- Spreads a mounting bolt's clamp force over the round back of a bicycle frame's tab, so that a front derailleur keeps its height and angle.
- Datum: bolt axis.
- Tab: 2 to 3 mm thick, with a slot about 5.5 mm wide. Its back is convex, 10 to 11 mm in radius according to thickness.
- Bolt: M5, pulling about 7,000 N at full torque.
- Under the bolt's head: a flat steel washer, 12 mm across.
- The bolt is 16 mm long and must still reach 7.5 mm into its thread behind a 3 mm tab. The flat washer takes 1.2 mm of it.
- Exposed to rain and salt, and visible. 60,000 a year.

The piece has a flat on one side and a hollow on the other. Forging makes both in one blow, and only the 5.3 mm bolt hole is drilled. The material is 6061-T6.

The hollow has an 11 mm radius and fits a 3 mm tab fully. A 2 mm tab has a 10 mm back and touches mainly beside its slot. I accept that, because a 10 mm hollow would sit on the thicker tab with its two edges only.

At 17 mm diameter the seat beside the slot is about 117 mm², so 7,000 N gives 60 MPa. The middle is 3.8 mm thick. With the flat washer and a 3 mm tab that makes 8 mm, and the bolt keeps 8 mm less its 0.5 mm chamfer.

The rim is 6.4 mm high, so two lips reach 2.6 mm down the sides of the tab and keep the washer from turning. The rim is drafted and its upper edge rounded.

The part in CadQuery (millimetres):

```python
"""Saddle washer."""

import cadquery as cq

MOUNT_R = 8
FRAME_TAB = 3
WASHER_BORE = 5.3
FLAT_D = 12
SADDLE_D = 17
SADDLE_T = 3.8
SADDLE_H = 6.4
FAR = 120


def saddle_hollow():
    """The round back of the frame's braze-on tab."""
    r = MOUNT_R + FRAME_TAB
    return cq.Workplane("YZ", origin=(0, 0, -SADDLE_T - r)).circle(r).extrude(FAR, both=True)


def saddle_forging():
    saddle = (
        cq.Workplane("XZ")
        .polyline([(0, 0), (FLAT_D / 2, 0), (SADDLE_D / 2 - 0.35, -1), (SADDLE_D / 2, -SADDLE_H), (0, -SADDLE_H)])
        .close()
        .revolve(360, (0, 0, 0), (0, 1, 0))
    )
    # shoulder first, then the rim of the flat
    saddle = saddle.edges("%CIRCLE").edges(cq.selectors.RadiusNthSelector(1)).fillet(1.2)
    saddle = saddle.faces(">Z").edges().fillet(2)
    return saddle.cut(saddle_hollow())


result = saddle_forging().faces(">Z").workplane(origin=(0, 0, 0)).hole(WASHER_BORE)
```
